Rain, knocks and sunlight must be kept off a satellite antenna on top of a drone's arm. From the rim's plane upward, the antenna is a disc 36 mm across and 3 high, then a column 31 across that tapers slightly and ends at 29. The support below is 46 across, with a centring lip 3 high that is 42.7 in diameter at its foot and 42.1 at its top. The part must let satellite and 2.4 and 5.8 GHz radio signals through. It works from -20 to 50 °C. Two go on each of 20,000 aircraft a year.

Radio transparency rules out metal and carbon-filled plastic; years of sun favour ASA. The part is a thin cup, moulded open side down.

The rim is 46 mm across, flush with the support. A 1.6 mm wall leaves a bore of about 42.8, which slips over the lip with a thin gap for glue. No screws are needed near the antenna.

The side tapers to 39 mm over a height of 39. That slope of about 5° lets the cup leave the mould easily and still keeps about 4 mm of air beside the antenna's top. Above it 8.4 mm stay free, so a dent does not reach the antenna. The top edge is rounded to 3.5 mm, which sheds water and spreads a knock.

The model, in CadQuery:

```python
"""Antenna dome."""

import cadquery as cq

DOME_D = 46
DOME_TOP_D = 39
DOME_H = 39

result = (
    cq.Workplane("XZ")
    .polyline([(0, 0), (DOME_D / 2, 0), (DOME_TOP_D / 2, DOME_H), (0, DOME_H)])
    .close()
    .revolve(360, (0, 0, 0), (0, 1, 0))
    .faces(">Z")
    .edges()
    .fillet(3.5)
    .faces("<Z")
    .shell(-1.6)
)
```
